Background: a robot's router and control board sit on one shelf above its axle, inside the closed body. The shelf must come out by hand, complete, for changes.

Requirements (x from the centreline, y aft of the axle, mm):
- Supports: M5 threads at x ±217, y -147 on two side rails, and at x ±125, y 59 on a cross member. All tops are level.
- Cross members run under the shelf at y -59 and 59, each 30 wide.
- Side walls at x ±248. Their top flanges reach in to x ±228, and the shelf must lift out between them.
- Axle nuts at y 0, from x ±159 outward, must stay open to a spanner from above.
- Router: M4 threads underneath at x -120 and -70, y -5.
- Control board, 160 × 90, on six M3 posts: x 15, 90 and 165; y -175 and -95.
- Cables must rise through the middle, where a rubber edge trim for 3 mm sheet keeps them off the cut edge.
- Weight ahead of the axle is unwelcome.
- Load under 1 kg, with jolts. 60 a year.

A flat plate meets all of this, so it is laser-cut from 3 mm 5052 and left bare, since it lives in a dry body.

Its outline is a T. The front is 452 mm wide, to reach the side rails and hold the control board. That leaves 2 mm a side as it lifts out between the flanges. Behind y -85 it narrows to 284 mm, which leaves 17 mm between its edge and the axle's end, so each nut can be reached with the shelf in place.

Cables rise through a 90 × 60 mm window with rounded corners. It lies between the two cross members, so neither blocks it. A second opening, 170 × 70 mm, takes 96 g out of the front.

Four 5.5 mm holes suit M5 thumb screws, so the shelf lifts out without tools. The board's six 4.2 mm holes take blind pressed-in standoffs. Those need a plate of some thickness to grip.

The part in FreeCAD (millimetres):

```python
"""Electronics plate."""

import FreeCAD as App
import Part
from FreeCAD import Vector

PLATE = 3
CLEAR = {3: 3.4, 4: 4.5, 5: 5.5, 6: 6.6, 8: 9, 12: 12.2}  # clearance holes
STANDOFF_HOLE = 4.2
TUBE_Y = 59
SHELF_FRONT, SHELF_STEP, SHELF_REAR, SHELF_WIDE, SHELF_NARROW = -205, -85, 73, 226, 142
SHELF_FRONT_SCREW, SHELF_REAR_SCREW_X = (217, -147), 125
SHELF_SCREWS = [(s * x, y) for x, y in (SHELF_FRONT_SCREW, (SHELF_REAR_SCREW_X, TUBE_Y)) for s in (1, -1)]
SHELF_WINDOW, SHELF_WINDOW_R, SHELF_WINDOW_AT = (90, 60), 10, (0, -10)
SHELF_OPENING, SHELF_OPENING_AT = (170, 70), (-105, -145)
PCB_EDGE = 5
CONTROL_PCB = (160, 90)
CONTROL_AT = (90, -135)
ROUTER_AT = (-95, -5)
ROUTER_HOLES = [(25, 0), (-25, 0)]


def shifted(points, by):
    return [(x + by[0], y + by[1]) for x, y in points]


def pcb_holes(size):
    return [(sx * (size[0] / 2 - PCB_EDGE), sy * (size[1] / 2 - PCB_EDGE)) for sx in (1, 0, -1) for sy in (1, -1)]


def both_sides(half):
    return half + [(r, -z) for r, z in half[::-1]]


def round_corners(solid, radius):
    return solid.makeFillet(radius, [e for e in solid.Edges if e.BoundBox.ZLength > PLATE / 2])


UNIT_SCREWS = shifted(ROUTER_HOLES, ROUTER_AT)

outline = [Vector(x, y, 0) for y, x in both_sides([(SHELF_FRONT, SHELF_WIDE), (SHELF_STEP, SHELF_WIDE), (SHELF_STEP, SHELF_NARROW), (SHELF_REAR, SHELF_NARROW)])]
plate = Part.Face(Part.makePolygon(outline + outline[:1])).extrude(Vector(0, 0, PLATE))
plate = round_corners(plate, 5)

cutouts = []
for (x, y), (length, width) in ((SHELF_WINDOW_AT, SHELF_WINDOW), (SHELF_OPENING_AT, SHELF_OPENING)):
    window = Part.makeBox(length, width, PLATE + 2, Vector(x - length / 2, y - width / 2, -1))
    cutouts.append(round_corners(window, SHELF_WINDOW_R))
for places, d in ((SHELF_SCREWS, CLEAR[5]), (UNIT_SCREWS, CLEAR[4]), (shifted(pcb_holes(CONTROL_PCB), CONTROL_AT), STANDOFF_HOLE)):
    for x, y in places:
        cutouts.append(Part.makeCylinder(d / 2, PLATE + 2, Vector(x, y, -1)))

result = plate.cut(cutouts)
Part.show(result)
```
